Please design the plate that closes the underside of a laser marker's case and carries its electrics, 5.5 kg in all. Their metal cases must be earthed through it. Origin: the case's outer rear corner, x forward, y across, in mm.

The opening is 414 x 349, corners R7, centred at (210, 177.5). Ledges 12 wide line its walls just above the plate, with M4 threads at x 110 and 310 on y 9 and 346, and at y 75.5 and 279.5 on x 9 and 411.

Units, fixed from below:
- M4: laser 220 x 170 about (188, 119); supply 150 x 50 about (290, 281); filter (50, 237) and (50, 299); relay (120, 325) and (160, 325); stepper driver (374, 55.5) and (374, 134.5).
- M3: supply 74 x 62 about (122, 271); supply (376, 167.5) and (376, 206.5).

Also a circuit board held 10 above the plate's underside, 32 x 48 about (39, 190), an earth point at (48, 324), and M4 feet 11 in from the case's corners, on which the loaded machine's 346 N stands. 400 a year.

The plate must hold 5.5 kg between the ledges and conduct to the metal cases on it. I use 3 mm 5052-H32, laser-cut and left bare: a coating would insulate the unit cases from earth.

The plate hangs under the ledges from eight screws, none more than 226 mm from its middle. With all 54 N at the middle, a solid round plate held at that radius sags 0.55 x 54 x 226² / (70,000 x 3³) = 0.8 mm. The real load is spread out, so it sags less. The 346 N reaches the feet from the ledges close beside them, over a short lever.

The outline is 413 x 348 mm with R7 corners, which leaves 0.5 mm all round in the opening. Screws pass through 4.5 mm holes for M4 and 3.4 mm for M3.

Where a thread is needed, a pressed-in part gives it, since 3 mm of sheet holds few turns. The feet get clinch nuts in 5.4 mm holes, the board gets standoffs in 4.2 mm holes, and the earth point is a stud in a 4 mm hole. All 37 holes are plain round cuts, so the plate needs no drilling or tapping.

The model, in OpenSCAD:

```openscad
// Bottom plate.

$fn = 96;

// Clearance holes for M3 and M4
CLEAR_3 = 3.4;
CLEAR_4 = 4.5;

// Four points, dx by dy apart about x, y.
function grid(dx, dy, x = 0, y = 0) =
    [for (i = [[-1, -1], [1, -1], [1, 1], [-1, 1]]) [x + i[0] * dx / 2, y + i[1] * dy / 2]];

BASE_L = 420;
BASE_W = 355;
FOOT_IN = 11;
SHEET = 3;
PANEL_GAP = 0.5;
PANEL_R = 7;
PANEL_L = BASE_L - 2 * (SHEET + PANEL_GAP);
PANEL_W = BASE_W - 2 * (SHEET + PANEL_GAP);
LEDGE_W = 12;
LEDGE_IN = SHEET + LEDGE_W / 2;
LONG_LOW = [-100, 100];
SHORT_LOW = [-102, 102];
MID_X = BASE_L / 2;
MID_Y = BASE_W / 2;
FEET = grid(BASE_L - 2 * FOOT_IN, BASE_W - 2 * FOOT_IN, MID_X, MID_Y);
SOURCE_AT = [188, 119];
SOURCE_PITCH = [220, 170];

// Units: [at, turn, holes]
SUPPLY_24 = [[290, 281], 180, grid(150, 50)];
SUPPLY_15 = [[122, 271], 0, grid(74, 62)];
SUPPLY_5 = [[376, 187], -90, [[-19.5, 0], [19.5, 0]]];
FILTER = [[50, 268], 90, [[-31, 0], [31, 0]]];
RELAY = [[140, 325], 0, [[-20, 0], [20, 0]]];
STEPPER = [[374, 95], 90, [[-39.5, 0], [39.5, 0]]];

BOARD_AT = [39, 190];
BOARD_PITCH = [32, 48];
STANDOFF_D = 4.2;
CLINCH_D = 5.4;
EARTH_AT = [48, 324];
EARTH_D = 4;
STANDOFFS = grid(BOARD_PITCH[0], BOARD_PITCH[1], BOARD_AT[0], BOARD_AT[1]);

// Screw places along the four ledges.
function rim(along_x, along_y) = concat(
    [for (x = along_x, y = [LEDGE_IN, BASE_W - LEDGE_IN]) [MID_X + x, y]],
    [for (y = along_y, x = [LEDGE_IN, BASE_L - LEDGE_IN]) [x, MID_Y + y]]
);

module holes(points, d) {
    for (p = points)
        translate(p) circle(d = d);
}

module unit_screws(units, d) {
    for (unit = units)
        translate(unit[0]) rotate(unit[1]) holes(unit[2], d);
}

module panel() {
    translate([MID_X, MID_Y])
        offset(r = PANEL_R)
            square([PANEL_L - 2 * PANEL_R, PANEL_W - 2 * PANEL_R], center = true);
}

module plate() {
    linear_extrude(SHEET)
        difference() {
            panel();
            holes(rim(LONG_LOW, SHORT_LOW), CLEAR_4);
            holes(grid(SOURCE_PITCH[0], SOURCE_PITCH[1], SOURCE_AT[0], SOURCE_AT[1]), CLEAR_4);
            unit_screws([SUPPLY_24, FILTER, RELAY, STEPPER], CLEAR_4);
            unit_screws([SUPPLY_15, SUPPLY_5], CLEAR_3);
            holes(FEET, CLINCH_D);
            holes(STANDOFFS, STANDOFF_D);
            holes([EARTH_AT], EARTH_D);
        }
}

plate();
```
